- Holds a reducer's wave generator on its motor shaft, in the shoulder and elbow of a bench robot.
- Datum: the shaft's end face. The shaft is 14 mm across, with an M5 thread in its end.
- The wave generator's clamping face lies 0.2 mm beyond the datum, at the floor of a recess 23 mm across and more than 7 mm deep.
- Its 14 mm bore has a keyway 5 mm wide that reaches 9.3 mm from the axis. Reducer grease must not leave through it.
- The M5 screw has a head 8.5 mm across and is tightened to 6 N m.
- Turns at up to 5,000 rpm, in grease.
- 800 a year.

The piece has to press on the wave generator, not on the shaft, and close the keyway. A flat disc does both. I cut it by laser from 2.5 mm stainless 304 sheet and tumble it to take off the burr.

The keyway's far corners lie √(9.3² + 2.5²) = 9.6 mm from the axis. A 22 mm disc covers them by 1.4 mm and still drops into the 23 mm recess. Sealant under it closes the joint.

The hole is 5.5 mm, the medium clearance for M5. At 6 N m the screw pulls about 6 / (0.2 × 0.005) = 6 kN, and the disc may dish slightly. The shaft's end, 0.2 mm below, then catches it.

The part in CadQuery (millimetres):

```python
"""Shaft washer; z = 0 is its underside, which lies 0.2 mm beyond the shaft's end face."""

import cadquery as cq

CLEAR = {3: 3.4, 4: 4.5, 5: 5.5, 6: 6.6}

WASHER_D = 22
WASHER_T = 2.5

result = cq.Workplane("XY").circle(WASHER_D / 2).circle(CLEAR[5] / 2).extrude(WASHER_T)
```
